At the tail of a small robot car, one part has to hold up the rear end of the deck and meet walls before the tyres do.

Datum: x rearward from the rear axle, z up from the base plate's top face, y from the centre line, in mm.

- Base plate: 118 wide, ends at x 39. It has 2.9 mm holes at x 31, y 0 and ±52, reached only from below.
- Deck: 118 wide, underside at z 45.1, ends at x 46. It has 2.9 mm holes at x 41.5, y 0 and ±52, reached only from above.
- The tyres' tread reaches back to x 42.5.
- The deck puts up to 30 N down on this part.
- The deck is taken off for repairs, so its joint must bear repeated use.
- 2,000 a year, at low cost.

Both sets of screws come from outside and nobody can hold a nut behind them, so the threads belong in this part. A strip of 1.52 mm 5052 aluminium, 118 mm wide, is laser cut, tapped M2.5 in the sheet and bent four times. An M2.5 thread gets over three turns in that thickness.

The foot lies on the base and the top flange under the deck. Between them the sheet slopes out at 30°, stands upright, and returns at 45°. The upright face is at x 54, 11.5 mm behind the tread, so it touches a wall first.

The deck's load acts 12.5 mm inside that face: 30 × 12.5 = 375 N mm on 118 × 1.52²/6 = 45 mm³, or 8 MPa. Every bend has an inner radius of one thickness.

CAD program (FreeCAD, mm):

```python
"""Rear bumper, in the car's coordinates: the brief's datum lies at x = 77, z = 27.9."""

from math import radians, sin, tan

import FreeCAD as App
import Part
from FreeCAD import Vector

TAIL_W = 118
THICK, THIN = 1.9, 1.52  # stock gauges
M25 = 2.5
BASE_Z = 26
BASE_TOP = BASE_Z + THICK
BONNET_Z = 64  # underside
STEP_H = 9
DECK_Z = BONNET_Z + STEP_H
CHIN_ANGLE = 30
TAIL_X, TAIL_CHIN, TAIL_BROW, TAIL_FOOT_END, TAIL_TOP_END = 131, 14, 7.5, 103, 115
TAIL_SCREW_YS, TAIL_FOOT_SCREW_X, TAIL_TOP_SCREW_X = (-52, 0, 52), 108, 118.5


def rounded_face(points, radii):
    """Face inside a closed line of points, each with its corner radius; the first one is sharp."""
    edges = []
    start = points[0]
    ring = points + [points[0]]
    for before, p, after, r in zip(ring, ring[1:], ring[2:], radii[1:]):
        if r == 0:
            edges.append(Part.LineSegment(start, p).toShape())
            start = p
            continue
        u = (before - p).normalize()
        v = (after - p).normalize()
        half = u.getAngle(v) / 2
        arc_start = p + u * (r / tan(half))
        arc_mid = p + (u + v).normalize() * (r / sin(half) - r)
        arc_end = p + v * (r / tan(half))
        edges.append(Part.LineSegment(start, arc_start).toShape())
        edges.append(Part.Arc(arc_start, arc_mid, arc_end).toShape())
        start = arc_end
    edges.append(Part.LineSegment(start, points[0]).toShape())
    return Part.Face(Part.Wire(edges))


def bent_section(line, thickness):
    """Section of a bent sheet that lies to the left of a line of corners."""
    corners = [Vector(x, y, 0) for x, y in line]
    ways = [(b - a).normalize() for a, b in zip(corners, corners[1:])]
    normals = [Vector(-w.y, w.x, 0) for w in ways]
    mitres = [normals[0], *((a + b) * (1 / (1 + a.dot(b))) for a, b in zip(normals, normals[1:])), normals[-1]]
    across = [p + m * thickness for p, m in zip(corners, mitres)]
    # the outside of each bend has twice the radius of its inside
    bends = [2 * thickness if a.cross(b).z > 0 else thickness for a, b in zip(ways, ways[1:])]
    across_bends = [3 * thickness - r for r in bends]
    return rounded_face(corners + across[::-1], [0, *bends, 0, 0, *across_bends[::-1], 0])


def bumper_line(nose_x, way, chin, brow, foot_end, top_end, top):
    """A bumper's outer corners; way is +1 if it faces the tail."""
    return [(foot_end, BASE_TOP), (nose_x - way * chin, BASE_TOP), (nose_x, BASE_TOP + chin * tan(radians(CHIN_ANGLE))),
            (nose_x, top - brow), (nose_x - way * brow, top), (top_end, top)]


TAIL_LINE = bumper_line(TAIL_X, 1, TAIL_CHIN, TAIL_BROW, TAIL_FOOT_END, TAIL_TOP_END, DECK_Z)
TAIL_FOOT_SCREWS = [(TAIL_FOOT_SCREW_X, y) for y in TAIL_SCREW_YS]
TAIL_TOP_SCREWS = [(TAIL_TOP_SCREW_X, y) for y in TAIL_SCREW_YS]

section = bent_section(TAIL_LINE, THIN)  # its upright face is plain
section.Placement = App.Placement(Vector(0, -TAIL_W / 2, 0), App.Rotation(Vector(1, 0, 0), 90))
bumper = section.extrude(Vector(0, TAIL_W, 0))

holes = [Part.makeCylinder(M25 / 2, THIN, Vector(x, y, z))  # tapped in the sheet
         for screws, z in ((TAIL_FOOT_SCREWS, BASE_TOP), (TAIL_TOP_SCREWS, DECK_Z - THIN))
         for x, y in screws]

result = bumper.cut(holes)
Part.show(result)
```
